A warehouse vehicle stands on four casters under a welded frame, and carries a mast that reaches 2.5 m. The frame's seats scatter in height by up to 1 mm either way, yet all four casters must bear and the mast must stand plumb to 2 mm at its top. This piece fills the gap between seat and caster, nominally 1.5 mm. The caster's plate is 60 mm square with four M6 screws on a 46 mm square; left and right casters stand 326 mm apart. Up to 800 N presses on it, in a dry hall. Vehicles are built at 300 a year, with four such pieces in each.

A gap that differs from frame to frame is cheapest to fill with a flat piece picked from a graded set. The set runs from 0.5 to 2.5 mm in steps of 0.1 mm, which covers 1 mm of scatter both ways around the usual 1.5 mm. One step on one side moves the mast's top by 0.1 × 2,500 / 326 = 0.8 mm, fine enough for a 2 mm limit.

The outline repeats the caster's 60 mm plate, so the load presses on the full face and the plate isn't bent by its screws. Four closed 6.6 mm holes keep the shim from creeping out.

DC01 sheet comes in thin gauges and is laser-cut without a tool for each thickness. Deburring matters here, since a burr would count as thickness; zinc plating keeps rust out of the joint.

The part in CadQuery (millimetres):

```python
"""Caster shim."""

import cadquery as cq

CLEAR = {3: 3.4, 4: 4.5, 5: 5.5, 6: 6.6, 8: 9, 10: 11}  # clearance holes
SHIM_T = 1.5
CASTER_PLATE = 60
CASTER_HOLES = [(x, y) for x in (-23, 23) for y in (-23, 23)]

shim = (
    cq.Workplane("XY")
    .rect(CASTER_PLATE, CASTER_PLATE)
    .extrude(SHIM_T)
    .edges("|Z")
    .fillet(6)
    .faces(">Z")
    .workplane(origin=(0, 0, SHIM_T))
    .pushPoints(CASTER_HOLES)
    .hole(CLEAR[6])
)

result = shim
```
